Two of these walls, one left and one right, tie a pump panel to the base and back wall of a laboratory robot; 600 are needed a year, preferably all alike. Measure y rearward from the panel's back and z up from the floor. The panel is fixed by three M4 screws at z 58.5, 143.5 and 228.5, and the back wall, at y 168, by three at the same heights. Two more M4 screws come up through the floor at y 75 and 130. All lie in one upright plane. A tray closes the space at z 287. The base's rim stands 3.5 mm above the floor from y 153 rearward. On the left wall's inner side, a motor and its shelf reach 0.5 mm past the screws' plane, from y 8 to 53 and up to z 46.5 with screw heads. Each wall carries about 30 N of pumps.

With every screw entering an edge in one plane, the simplest wall is a flat plate tapped in its edges. I mill it from 8 mm 6061-T6, which leaves 2 mm of metal on each side of an M4 thread. The 30 N load asks for far less. The edge holes are drilled in a jig and threaded 8 mm deep.

The tray is already fixed when the walls are pushed in from the front. A plate of the full 287 mm between floor and tray would have no play, and a small error in the welded base could jam it. The plate is therefore 168 x 286 mm, which leaves 1 mm under the tray. Its lower rear corner is notched 17 x 4.5 mm, to clear the rim by 2 mm in front and 1 mm above.

The motor and shelf would foul a full plate. A pocket 5 mm deep, open at the bottom, clears them by 0.5 mm and leaves a 3 mm floor. It runs from y 5 to 58 and up to z 51, which keeps it clear of the nearest threads. Its corners have a 6 mm radius for a stout cutter.

The right wall is the same piece; there the pocket faces outward and does no harm.

CAD program (FreeCAD, mm):

```python
"""Pump box side. A plate in the y-z plane, tapped in its edges.
x = 0 is the screws' plane, y = 0 the panel's back, and z = 0 lies 143.5 above the floor."""

import math
import FreeCAD as App
import Part
from FreeCAD import Vector

RIGHT, BACK, UP = Vector(1, 0, 0), Vector(0, 1, 0), Vector(0, 0, 1)
FRONT = Vector(0, -1, 0)


def row(middle, pitch, count=2):
    return [middle + (k - (count - 1) / 2) * pitch for k in range(count)]


PITCH = {2: 0.4, 2.5: 0.45, 3: 0.5, 4: 0.7, 5: 0.8, 8: 1.25, 6.35: 0.907}
SHEET = 1.5
PANEL = 2
RIM_Z = 50
RAIL_W = 15
FLOOR_Z = 46.5
TOWER_FRONT = 165
TOWER_BACK = 335
BEAM_Z = (335, 530)
TRAY_Z = BEAM_Z[0] - SHEET
BOX_X, BOX_T, BOX_HOLE = (-74, 327), 8, 5
BOX_AT = Vector(BOX_X[0] + BOX_HOLE, TOWER_FRONT + PANEL, (FLOOR_Z + TRAY_Z) / 2)
BOX_H = TRAY_Z - FLOOR_Z
BOX_D = TOWER_BACK - BOX_AT.y
BOX_SCREW_Y, BOX_SCREW_Z = (75, 130), row(0, 85, 3)


def core(d):
    return round((d - PITCH[d]) * 20) / 20


def blind_tap(shape, points, way, d, depth):
    r, deep = core(d) / 2, depth + 2 * PITCH[d]
    for p in points:
        shape = shape.cut(Part.makeCylinder(r, deep, p, way))
        shape = shape.cut(Part.makeCone(r, 0, r / math.tan(math.radians(59)), p + way * deep, way))
        shape = shape.cut(Part.makeCylinder(d / 2, depth, p, way))
    return shape


def outline(x, corners):
    """A face across x through corners (y, z) or (y, z, radius)."""
    points = [Vector(x, c[0], c[1]) for c in corners]
    bends = []
    for i, (p, corner) in enumerate(zip(points, corners)):
        r = corner[2] if len(corner) > 2 else 0
        if not r:
            bends.append([p])
            continue
        a = (points[i - 1] - p).normalize()
        b = (points[(i + 1) % len(points)] - p).normalize()
        turn = a.getAngle(b) / 2
        reach = r / math.tan(turn)
        middle = p + (a + b).normalize() * (r / math.sin(turn) - r)
        bends.append([p + a * reach, middle, p + b * reach])
    edges = []
    for i, bend in enumerate(bends):
        edges.append(Part.LineSegment(bends[i - 1][-1], bend[0]).toShape())
        if len(bend) == 3:
            edges.append(Part.Arc(*bend).toShape())
    return Part.Face(Part.Wire(edges))


def rectangle(us, vs, r=0):
    return [(us[0], vs[0], r), (us[1], vs[0], r), (us[1], vs[1], r), (us[0], vs[1], r)]


def prism(span, corners):
    """An outline, extruded along x between two values."""
    return outline(min(span), corners).extrude(RIGHT * abs(span[1] - span[0]))


def about(size, middle=0):
    return (middle - size / 2, middle + size / 2)


half, notch, rim = BOX_H / 2, BOX_D - RAIL_W - 2, RIM_Z - FLOOR_Z + 1
top = half - 1  # play under the tray, which is fixed before the plate is pushed in
side = prism(about(BOX_T), [(0, -half), (notch, -half), (notch, rim - half, 3.5), (BOX_D, rim - half), (BOX_D, top), (0, top)])
side = side.cut(prism((-1, BOX_T), rectangle((5, 58), (-half - 10, 51 - half), 6)))  # room for the first pump's motor
side = blind_tap(side, [Vector(0, 0, z) for z in BOX_SCREW_Z], BACK, 4, 8)
side = blind_tap(side, [Vector(0, BOX_D, z) for z in BOX_SCREW_Z], FRONT, 4, 8)
side = blind_tap(side, [Vector(0, y, -half) for y in BOX_SCREW_Y], UP, 4, 8)

result = side.removeSplitter()
Part.show(result)
```
